- Datum: the middle of the scale, which stands for 67.5° of elbow flexion.
- It lies between two sliding knobs that set an elbow machine's end angles. It shows the angle and gives both knobs their steps.
- Range −5° to 140°, in 5° steps, rising toward the elbow, which lies at −X. The controller reads 0.3 mm of travel per degree.
- Knobs: each carries a sprung 2 mm ball in a sleeve whose mouth runs 5.2 mm from the scale's centreline. The ball's centre is 1 mm above the seat, its push 4.5 to 7.5 N, its stroke 0.7 mm.
- Seat: a plinth 58 × 7.6 mm with two pegs, 2.7 mm in diameter and 2 mm high, 26 mm each side of the middle.
- Read at arm's length and wiped often. 100 a year.

At 0.3 mm per degree, 5° is only 1.5 mm. Notches 1.2 mm wide leave lands of 0.3 mm at the edge, too fine for a printed plastic strip under a sprung ball. I mill the scale from stainless 303, which also stands wiping.

Each long edge has 30 half-round notches. They are drilled as two rows of holes, and the outline is then cut through their middles. The ball sinks 0.2 mm into a notch, enough to feel and well within its stroke.

The strip is 10 mm wide, which leaves 0.2 mm to each sleeve. It is 2 mm thick, so the balls meet the edge at mid-height. Two holes drop over the pegs with room for glue.

Equal holes would let the strip go on end for end, which puts the figure 120 at 15°. So the hole nearer the elbow is 2 mm and the other 3 mm. I ask the plinth's designer to make the peg nearer the elbow 1.7 mm in diameter; at 2.7 mm it doesn't enter its hole. The other peg stays at 2.7 mm, so it can't enter the smaller hole.

Engraved ticks mark every 10°, and figures every 30°. They are cut 0.3 mm deep, so wiping can't remove them.

With ticks alone, the angle would have to be counted out, and a limb's limit could easily be set 10° or 30° wrong. The figures are 3 mm high and stand on the centreline. To make room for them, each tick is two stubs, 2.3 to 3.8 mm to either side of it. Even the 120 is narrow enough to end short of the next ticks.

The part in build123d (millimetres):

```python
"""Limit scale. Lies between the elbow's two knobs, whose balls catch in its notches"""

from build123d import *

ELBOW_RANGE = (-5, 140)
LIMIT_STEP, LIMIT_PITCH, LIMIT_NOTCH = 5, 1.5, 1.2  # degrees and millimetres from notch to notch
LIMIT_SCALE = (58, 10, 2)
SCALE_PEGS = ((-26, 2), (26, 3))  # place and hole of each; the holes differ, so that the strip goes on only one way round
TICK_STEP, TICK_SPAN = 10, (2.3, 3.8)  # degrees, and the ends of a tick's two stubs, to either side of the centreline
FIGURE_STEP, FIGURE = 30, (1.5, 3, 0.4)  # degrees, and a digit's width, height and stroke
BARS = [(0, 1), (1, 0.5), (1, -0.5), (0, -1), (-1, -0.5), (-1, 0.5), (0, 0)]  # places of a digit's strokes: round from the top, then the middle
DIGITS = {"0": (0, 1, 2, 3, 4, 5), "1": (1, 2), "2": (0, 1, 3, 4, 6), "3": (0, 1, 2, 3, 6), "6": (0, 2, 3, 4, 5, 6), "9": (0, 1, 2, 3, 5, 6)}
TICK_DEEP = 0.3
MAX_Z = (Align.CENTER, Align.CENTER, Align.MAX)


def polygon(points, radius=0):
    """A face through the points, with all corners rounded."""
    with BuildSketch() as flat:
        area = sum(a[0] * b[1] - a[1] * b[0] for a, b in zip(points, [*points[1:], points[0]]))
        Polygon(*(points if area > 0 else points[::-1]), align=None)
        if radius:
            fillet(flat.vertices(), radius)
    return flat.sketch


def limit_place(degrees):
    """Along the scale, from its middle."""
    return (sum(ELBOW_RANGE) / 2 - degrees) * LIMIT_PITCH / LIMIT_STEP


LIMIT_ANGLES = range(ELBOW_RANGE[0], ELBOW_RANGE[1] + 1, LIMIT_STEP)
LIMIT_MARKS = [limit_place(angle) for angle in LIMIT_ANGLES if angle % TICK_STEP == 0]


def scale_blank():
    with BuildSketch() as outline:
        RectangleRounded(*LIMIT_SCALE[:2], 2)
    return outline.sketch


def engraved(long):
    """A pointed cutter's groove along Y, down from z = 0."""
    with BuildPart() as groove:
        extrude(Plane.XZ * polygon([(-TICK_DEEP, 0), (0, -TICK_DEEP), (TICK_DEEP, 0)]), long / 2, both=True)
        with Locations((0, -long / 2), (0, long / 2)):
            Cone(0, TICK_DEEP, TICK_DEEP, align=MAX_Z)
    return groove.part


def figures(number):
    """Its digits in flat strokes, down from z = 0; the cutter rounds their corners."""
    wide, high, stroke = FIGURE
    digits = str(number)
    with BuildPart() as pocket:
        with BuildSketch():
            for k, digit in enumerate(digits):
                middle = (k - (len(digits) - 1) / 2) * (wide + stroke)
                for x, y in [BARS[bar] for bar in DIGITS[digit]]:
                    with Locations((middle + x * (wide - stroke) / 2, y * (high - stroke) / 2)):
                        Rectangle(stroke if x else wide, (high + stroke) / 2 if x else stroke)
        extrude(amount=-TICK_DEEP)
    return pocket.part


with BuildPart() as strip:
    extrude(scale_blank(), LIMIT_SCALE[2])
    with Locations(*[(limit_place(angle), s * LIMIT_SCALE[1] / 2) for angle in LIMIT_ANGLES for s in (-1, 1)]):
        Hole(LIMIT_NOTCH / 2)
    for x, d in SCALE_PEGS:
        with Locations((x, 0)):
            Hole(d / 2)
    near, far = TICK_SPAN
    for x in LIMIT_MARKS:
        with Locations(*[(x, s * (near + far) / 2, LIMIT_SCALE[2]) for s in (-1, 1)]):
            add(engraved(far - near - 2 * TICK_DEEP), mode=Mode.SUBTRACT)
    for angle in LIMIT_ANGLES:
        if angle % FIGURE_STEP == 0:
            with Locations((limit_place(angle), 0, LIMIT_SCALE[2])):
                add(figures(angle), mode=Mode.SUBTRACT)

result = strip.part
```
